- A lift platform is guided by four vertical posts that slide in fixed bushes with a few hundredths of play. This part ties one post to the platform.
- Datum: post axis, at the platform's underside, z up.
- Post: 25 mm f7 ground shaft, its end at z 28, with an M8 thread in it.
- Platform: 12 mm aluminium, with a 34 mm hole and a 59 mm seat machined 0.5 mm deep in its top.
- The hole's position can be a few tenths off the post's; the post must still run free.
- Load: 140 N m of bending from the post in a skidding stop. Posts carry no weight.
- Beside it, a bearing ring begins 35 mm from the axis. A turning gear begins 18 mm from it, with its underside at z 34.
- 800 a year, greased and dry.

If the platform's holes set the posts' positions, four posts in close bushes would bind. So the socket floats until its post has found its place, and is then clamped. Its 33 mm body has 0.5 mm of room all round in the 34 mm hole, and 6.6 mm holes let the M6 screws move by 0.3 mm.

I turn it from C45. Bore, body and flange face come from one chucking, because the post is only as square to the platform as the bore is to that face. The bore holds 28 mm of post, and an M8 screw through the 5 mm end draws the post against it.

The 58 mm flange is 6.5 mm thick and has four M6 screws on a 45 mm circle. Tipping about the flange's edge, 140 N·m pulls the far pair with about 1.4 kN each, well under their preload. The flange passes under the gear and stops short of the bearing ring. The upper body keeps to 33 mm, which clears the gear's teeth.

The part in build123d (millimetres):

```python
"""Post socket. Floats in the platform until its post has found its bushes; z = 0 is the platform's underside."""

import math
from build123d import *

SPOT_FACE = 0.5
GUIDE_D = 25
POST_SEAT, POST_SOCKET_H, POST_FLANGE_D, POST_FLANGE_T, POST_PCD, SOCKET_HOLE = 28, 33, 58, 6, 45, 34
PLATFORM_T = 12
CLEAR = {3: 3.4, 4: 4.5, 5: 5.5, 6: 6.6, 8: 9}
CUT = Mode.SUBTRACT


def polar(radius, angle, about=(0, 0)):
    return about[0] + radius * math.cos(math.radians(angle)), about[1] + radius * math.sin(math.radians(angle))


def ring(pcd, count, start=0, about=(0, 0)):
    return [polar(pcd / 2, start + 360 * k / count, about) for k in range(count)]


def rod(d, z0, z1, points=((0, 0),), plane=Plane.XY, mode=Mode.ADD):
    with BuildSketch(plane.offset(z0)) as sketch:
        with Locations(*points):
            Circle(d / 2)
    extrude(sketch.sketch, amount=z1 - z0, dir=plane.z_dir, mode=mode)


def holes(d, z0, z1, points=((0, 0),), plane=Plane.XY):
    rod(d, z0, z1, points, plane, CUT)


def spin(*profile, at=(0, 0), mode=Mode.ADD):
    """Revolves (diameter, z) corners about an upright axis; a third number chamfers that corner."""
    with BuildSketch(Plane.XZ.shift_origin((0, 0, 0)).move(Pos(*at))) as sketch:
        Polygon(*[(corner[0] / 2, corner[1]) for corner in profile], align=None)
        for d, z, size in (corner for corner in profile if len(corner) == 3):
            chamfer(sketch.vertices().sort_by_distance((d / 2, z))[0], size)
    revolve(sketch.sketch, Axis((*at, 0), (0, 0, 1)), mode=mode)


seat, flange = PLATFORM_T - SPOT_FACE, PLATFORM_T + POST_FLANGE_T
with BuildPart() as cup:
    spin((GUIDE_D, 0, 0.5), (SOCKET_HOLE - 1, 0, 0.5), (SOCKET_HOLE - 1, seat), (POST_FLANGE_D, seat), (POST_FLANGE_D, flange, 0.5), (SOCKET_HOLE - 1, flange),
         (SOCKET_HOLE - 1, POST_SOCKET_H, 1), (CLEAR[8], POST_SOCKET_H), (CLEAR[8], POST_SEAT), (GUIDE_D, POST_SEAT))
    holes(CLEAR[6], seat, flange, ring(POST_PCD, 4, 45))

result = cup.part
```
